The electronics of a gas flow controller need a frame on top of its steel body, closed later by a cover over back, right end and top. The datum is the middle of the body's top face, x along the gas line. M3 threads lie at (13, −7.4), (29, −7.4), (−6.3, 5.5) and (31, 7). The frame may fill x −11.4 to 35.7, y ±12.5 and z up to 89. A sensor stands inside within y ±4; its foot and screw heads reach y = −6.5 from x = −8 to 8, and its other foot ends at x = 28. Circuit boards hang on the front, on four M3 bushes 5 mm long, welded to its inside later at x 5 and 23, z 30 and 65. The left end takes a 9-pin D-sub, upright at y 0.8, z 61.8, with posts 25 mm apart, and a cable bush of 3.55 mm at y 2, z 43.9. Two M3 cover screws enter the right end at y −5.5, z 17.6 and 73.4. No 1 mm wire may get in. Yearly number: 4,000.

A folded sheet frame needs no mould and screens the boards. I use 0.8 mm stainless 304, laser cut as one blank and bent to an inside radius of 0.8 mm.

Front, left and right walls come from one strip. A 4.5 mm lip at the left rear corner lies behind the cover and closes that seam. The front wall's floor flange takes two of the body screws, and a tab on each end wall takes one. The flange is cut back to y = −7 beside the sensor's foot, 0.5 mm clear of it, and the right tab starts 0.4 mm beyond the other foot.

Screw holes are 3.6 mm, so the frame can be shifted a little before tightening. The D-sub opening leaves 0.3 mm round the shell. Two 4.2 mm holes in the right wall take press-in M3 nuts, since 0.8 mm sheet holds too little thread. Bend reliefs are slits 0.8 mm wide, which stop a 1 mm wire.

CAD program (FreeCAD, mm):

```python
"""Chassis. Here z counts from the body's underside, 25 mm below the brief's datum."""

import math
import FreeCAD as App
import Part
from FreeCAD import Vector

BODY_W = 25
BODY_H = 25
SHEET, BEND_R, RELIEF, SEAM = 0.8, 0.8, 2, 0.15
CORNER, SLIT = BEND_R + SHEET, 0.8  # the bend reliefs are slits that keep out a 1 mm wire
LEFT, RIGHT, FRONT, BACK, TOP = -11, 36.5, -BODY_W / 2, BODY_W / 2 + SHEET, 114.8
WALL_FOOT, WALL_TOP, LIP_TOP = BODY_H + SEAM, TOP - SHEET - SEAM, TOP - CORNER - 0.1  # the rear lip ends under the cover's bend
BEND_FOOT = BODY_H + SHEET + 0.05
LIP_X, FLAP_Y, FLOOR_Y, TAB_YS, TAB_L = -6.5, BACK - CORNER, -4.6, (0.5, 10.1), 7.3  # ends of the chassis's flanges and rear tabs
FLOOR_XS = (LEFT + CORNER + SLIT, RIGHT - SHEET - CORNER - SLIT)
FLOOR_CUT_X, FLOOR_CUT_Y = 8.5, -7  # room for the sensor's foot and screws
FLOOR_HOLE = 3.6
FLOOR_HOLES = [(13, -7.4), (29, -7.4), (-6.3, 5.5), (31, 7)]
NOTCH_ZS = (42.6, 98.4)
CASE_SCREW_Y, CLINCH_D = -5.5, 4.2
CABLE_Y, CABLE_Z, CABLE_HOLE = 2, 68.9, 3.6
BOARD_T = 1.2
BUSH_H = 5
MAIN_Y = FRONT + SHEET + BUSH_H + BOARD_T
DSUB_Y, DSUB_Z, DSUB_POSTS = MAIN_Y + 6.3, 86.8, 25
SHELL_L = 16.92
SHELL_W = 8.36
SHELL_R = 2.6
SHELL_T = 0.4
SHELL_PLAY = 0.3
POST_HOLE = 3.2

X, Z = Vector(1, 0, 0), Vector(0, 0, 1)


def block(xs, ys, zs):
    return Part.makeBox(xs[1] - xs[0], ys[1] - ys[0], zs[1] - zs[0], Vector(xs[0], ys[0], zs[0]))


def folded(run, *middle_line):
    """A length of folded sheet, from the middle line of its section.

    The bends are square and all turn the same way.
    """
    legs = [(q - p).normalize() for p, q in zip(middle_line, middle_line[1:])]
    middle_r = BEND_R + SHEET / 2
    sides, starts, ends = [], [], []
    for r in (BEND_R, CORNER):  # the inner side, then the outer
        inward = middle_r - r
        point = middle_line[0] + legs[1] * inward
        starts.append(point)
        side = []
        for corner, a, b in zip(middle_line[1:-1], legs, legs[1:]):
            centre = corner + (b - a) * middle_r
            bend_start, bend_end = centre - b * r, centre + a * r
            bend_mid = centre + (a - b) * (r / math.sqrt(2))
            side.append(Part.LineSegment(point, bend_start).toShape())
            side.append(Part.Arc(bend_start, bend_mid, bend_end).toShape())
            point = bend_end
        ends.append(middle_line[-1] - legs[-2] * inward)
        side.append(Part.LineSegment(point, ends[-1]).toShape())
        sides.append(side)
    inner, outer = sides
    start_edge = Part.LineSegment(*starts).toShape()
    end_edge = Part.LineSegment(*ends).toShape()
    section = Part.Face(Part.Wire(inner + [end_edge] + outer[::-1] + [start_edge]))
    return section.extrude(run)


def dee(grow):
    """The D-sub's opening in the end wall, grown all round; its wide side is +y."""
    r, rise = SHELL_R + grow, SHELL_W / 2 - SHELL_R
    wide = SHELL_L / 2 - SHELL_R
    narrow = wide - 2 * rise * math.tan(math.radians(10))
    corners = [(-rise, -narrow), (rise, -wide), (rise, wide), (-rise, narrow), (-rise, -narrow)]
    outline = Part.makePolygon([Vector(LEFT, DSUB_Y + y, DSUB_Z + z) for y, z in corners])
    return Part.Face(outline).makeOffset2D(r).extrude(X * SHEET)


def end_wall_holes():
    """In the chassis's left wall."""
    holes = [dee(SHELL_T + SHELL_PLAY)]
    for z in (DSUB_Z - DSUB_POSTS / 2, DSUB_Z + DSUB_POSTS / 2):
        holes.append(Part.makeCylinder(POST_HOLE / 2, SHEET, Vector(LEFT, DSUB_Y, z), X))
    holes.append(Part.makeCylinder(CABLE_HOLE / 2, SHEET, Vector(LEFT, CABLE_Y, CABLE_Z), X))
    return holes


mid, right = SHEET / 2, RIGHT - SHEET

walls = folded(Z * (WALL_TOP - WALL_FOOT),
               Vector(LIP_X, BACK - SHEET - mid, WALL_FOOT),
               Vector(LEFT + mid, BACK - SHEET - mid, WALL_FOOT),
               Vector(LEFT + mid, FRONT + mid, WALL_FOOT),
               Vector(right - mid, FRONT + mid, WALL_FOOT),
               Vector(right - mid, FLAP_Y, WALL_FOOT))
walls = walls.cut(block((LEFT, LIP_X), (BACK - SHEET - CORNER, BACK), (LIP_TOP, TOP)))
for ys in ((FRONT, FRONT + CORNER), (TAB_YS[1], BACK)):  # the upright bends begin above the floor
    walls = walls.cut(block((LEFT, right), ys, (BODY_H, BEND_FOOT)))
walls = walls.cut(block((LEFT + CORNER, right - CORNER), (FRONT, FRONT + SHEET), (BODY_H, BODY_H + RELIEF)))
walls = walls.cut(block((LEFT, right), (TAB_YS[0] - SLIT, TAB_YS[1] + SLIT), (BODY_H, BODY_H + RELIEF)))

floor = folded(X * (FLOOR_XS[1] - FLOOR_XS[0]),
               Vector(FLOOR_XS[0], FRONT + mid, BODY_H + RELIEF),
               Vector(FLOOR_XS[0], FRONT + mid, BODY_H + mid),
               Vector(FLOOR_XS[0], FLOOR_Y, BODY_H + mid))
floor = floor.cut(block((FLOOR_XS[0], FLOOR_CUT_X), (FLOOR_CUT_Y, FLOOR_Y), (BODY_H, BODY_H + SHEET)))

tabs = []
for x, inward in ((LEFT, 1), (right, -1)):
    tabs.append(folded(Vector(0, TAB_YS[1] - TAB_YS[0], 0),
                       Vector(x + inward * mid, TAB_YS[0], BODY_H + RELIEF),
                       Vector(x + inward * mid, TAB_YS[0], BODY_H + mid),
                       Vector(x + inward * TAB_L, TAB_YS[0], BODY_H + mid)))

chassis = walls.multiFuse([floor] + tabs).removeSplitter()

holes = [Part.makeCylinder(FLOOR_HOLE / 2, SHEET, Vector(x, y, BODY_H)) for x, y in FLOOR_HOLES]
holes += end_wall_holes()
holes += [Part.makeCylinder(CLINCH_D / 2, SHEET, Vector(right - SHEET, CASE_SCREW_Y, z), X) for z in NOTCH_ZS]
for hole in holes:
    chassis = chassis.cut(hole)

result = chassis.removeSplitter()
Part.show(result)
```
